This piston works in the oil cylinder that brakes a prosthetic knee. Heights are above the cylinder's lower pivot.

- Bore: ground stainless liner, 22 mm, whose lower end is at 54 mm.
- The piston's upper face stops at 97 mm and travels 32.3 mm down from there.
- Rod: M8 × 1 end, 9.8 mm long, with a shoulder of about 9.4 mm that bears on the upper face.
- Seal set: PTFE ring 22 × 20.2 × 2.6 mm, pressed out by an O-ring 17 × 1.8 mm.
- Pressure 145 bar from either side, 160 bar at most.
- Full load in extension lifts the upper face another 0.6 mm, onto a metal ring 17 to 19.4 mm across, with 5 kN.
- Millions of strokes in clean oil. 1,000 a year.

Travel and liner limit the length to 97 - 32.3 - 54 = 10.7 mm. I take 10 mm, which keeps the whole piston in the ground bore and gives the rod its full thread.

Phosphor bronze can touch the stainless liner without galling if the PTFE ring wears. The outside is 21.94 mm, 0.03 mm clear all round, so the seal can't squeeze out at 160 bar. One groove in the middle, 2.7 mm wide with a 17.2 mm floor, leaves 1.5 mm under the ring for the 1.8 mm cord, a squeeze of 17%. Being central, it serves both directions alike.

The end stop lands on flat metal inside the 0.4 mm edge chamfer: 5 kN on 69 mm² is 73 MPa.

The weak spot is the rod's shoulder. It has only about 19 mm² of bronze, or 325 MPa at 6.1 kN if the thread doesn't share the load. That needs a test.

The part in build123d (millimetres):

```python
"""Piston. Origin in the middle of its lower face, z up toward the rod."""

import math
from typing import NamedTuple
from build123d import *

class Arc(NamedTuple):
    """Between two points of an outline: that side is an arc, which turns left if its radius is positive."""

    radius: float


def sin(angle):
    return math.sin(math.radians(angle))


def tan(angle):
    return math.tan(math.radians(angle))


ROD_THREAD = 8
BORE_D = 22
PISTON_LENGTH = 10


def outline(points, plane=Plane.XY):
    """A face through points (x, y) or (x, y, corner radius), with arcs where an Arc stands between two."""
    corners = [p for p in points if not isinstance(p, Arc)]
    bends = {corners.index(points[k - 1]): p.radius for k, p in enumerate(points) if isinstance(p, Arc)}
    spots, ends, edges = [Vector(p[0], p[1]) for p in corners], [], []
    for k, (corner, here) in enumerate(zip(corners, spots)):
        if len(corner) < 3:
            ends.append((here, here))
            continue
        a, b = (spots[k - 1] - here).normalized(), (spots[(k + 1) % len(spots)] - here).normalized()
        half = a.get_angle(b) / 2
        ends.append((here + a * corner[2] / tan(half), here + b * corner[2] / tan(half)))
        edges.append(Edge.make_three_point_arc(ends[k][0], here + (a + b).normalized() * corner[2] * (1 / sin(half) - 1), ends[k][1]))
    for k in range(len(spots)):
        a, b = ends[k][1], ends[(k + 1) % len(spots)][0]
        if k in bends:
            way, rise = (b - a).normalized(), abs(bends[k]) - math.sqrt(max(bends[k] ** 2 - (b - a).length ** 2 / 4, 0))
            edges.append(Edge.make_three_point_arc(a, (a + b) / 2 + Vector(way.Y, -way.X) * math.copysign(rise, bends[k]), b))
        elif (b - a).length > 1e-6:
            edges.append(Edge.make_line(a, b))
    return plane * Face(Wire.combine(edges)[0])


def spin(points, mode=Mode.ADD):
    """Revolves an outline of (radius, z)."""
    revolve(outline(points, Plane.XZ), Axis.Z, mode=mode)


def groove(d, root, z, width):
    """The points of a groove about z in an outline that runs up the diameter d."""
    return [(d / 2, z - width / 2), (root / 2, z - width / 2), (root / 2, z + width / 2), (d / 2, z + width / 2)]


PISTON_GROOVE = (17.2, 2.7)


def piston_skirt(length, seal, seat):
    d = BORE_D - 0.06
    return [(d / 2 - 0.4, 0), (d / 2, 0.4), *groove(d, seat[0], seal, seat[1]), (d / 2, length - 0.4), (d / 2 - 0.4, length)]


with BuildPart() as piston:
    spin([(ROD_THREAD / 2, 0), *piston_skirt(PISTON_LENGTH, PISTON_LENGTH / 2, PISTON_GROOVE), (ROD_THREAD / 2, PISTON_LENGTH)])

result = piston.part
```
